Design the rest for one rear corner of a photomask on a robot's right prong. The mask is 152 mm square and 6.35 mm thick; a reference plate of the same outline weighs 0.8 kg and lies on four such points.

Datum: the prong's middle line and top face, and the nest's rear line across it.

The prong is steel, 7 mm wide and 4 mm thick, with two 2 mm holes on its middle line, 2 and 9 mm ahead of the rear line. The mask's underside must lie 1 mm above the prong. The nest's side line is 6.4 mm outboard, and the station leaves 5 mm free beside the mask. Touch the mask only within 12 mm of its edges.

The gripper's front stands 2.2 mm behind the rear line. A pusher works from 3 mm inboard of the middle line, at 3 mm height and above. A sensor looks forward over the prong, 1.5 mm outboard; its 3 mm beam is centred 4.75 mm up.

The contact must drain static charge, shed no particles and stand isopropanol. 200 a year; we have no moulds.

Each rest carries only 0.8 × 9.81/4 = 2 N, so cleanliness and static decide the material: static-dissipative PEEK, milled and left bare. A coating could flake onto the mask.

The land is 1 mm thick and ends 12 mm ahead of the rear line. Across, it begins at the prong's inner edge, at most 9.9 mm in from the mask's side, so all contact stays inside the 12 mm border.

A land this thin cannot hide a screw, as an M2 countersink alone is 1.24 mm deep. Two pegs of 2.06 mm, part of the pad, press into the prong's 2 mm holes. Square ends would be 0.06 mm wider than the holes, whose edges would shave particles off them. A 0.3 mm chamfer therefore narrows the end of each peg to 1.46 mm and leads it in.

Lips at the side and rear stand 3 mm high. Their upper 1 mm slopes at 45 degrees and guides in a mask that lands up to 1 mm off. At 3 mm they stay 0.25 mm under the sensor's beam. The side lip is 1.5 mm thick and ends 1.9 mm beside a centred mask. The rear lip covers only the prong's outer half, which keeps it 3 mm from the pusher. It too is 1.5 mm thick, and so clears the gripper's front by 0.7 mm.

CAD program (FreeCAD, mm):

```python
"""Right pad."""

import FreeCAD as App
import Part
from FreeCAD import Vector

PRONG_X = 70
PRONG_W = 7
NOSE_W = 3
MASK = 152
PAD_RISE = 1
LEAD_IN = 0.3
NEST_PLAY, LIP_W, LIP_H, LIP_LEAD, PAD_L, PAD_PEG, PAD_PEGS = 0.8, 1.5, 3, 1, 12, 2, [(0, -2), (0, -9)]
NEST_SIDE = (MASK + NEST_PLAY) / 2 - PRONG_X


def side_lip(y):
    """The section of the land under the mask's side edge, and of the lip with its lead-in beside it."""
    inner, outer = PRONG_W / 2 - NOSE_W, NEST_SIDE + LIP_W
    points = [(inner, 0), (outer, 0), (outer, LIP_H), (NEST_SIDE + LIP_LEAD, LIP_H), (NEST_SIDE, LIP_H - LIP_LEAD), (NEST_SIDE, PAD_RISE), (inner, PAD_RISE)]
    return Part.Face(Part.makePolygon([Vector(x, y, z) for x, z in points + points[:1]]))


def make_right_pad():
    half = PRONG_W / 2
    pad = Part.makeBox(PRONG_W, PAD_L + LIP_W, PAD_RISE, Vector(-half, -PAD_L, 0))
    side = side_lip(-2).extrude(Vector(0, -(PAD_L - 2), 0))

    # rear lip of the nest
    points = [(0, 0), (LIP_W, 0), (LIP_W, LIP_H), (LIP_LEAD, LIP_H), (0, LIP_H - LIP_LEAD)]
    section = Part.Face(Part.makePolygon([Vector(0, y, z) for y, z in points + points[:1]]))
    rear = section.extrude(Vector(half, 0, 0))

    # pegs, chamfered at their ends to enter the prong's holes
    r = (PAD_PEG + 0.06) / 2
    pegs = [Part.makeCylinder(r, 3 - LEAD_IN, Vector(x, y, LEAD_IN - 3)) for x, y in PAD_PEGS]
    ends = [Part.makeCone(r - LEAD_IN, r, LEAD_IN, Vector(x, y, -3)) for x, y in PAD_PEGS]
    return pad.multiFuse([side, rear] + pegs + ends).removeSplitter()


result = make_right_pad()
Part.show(result)
```
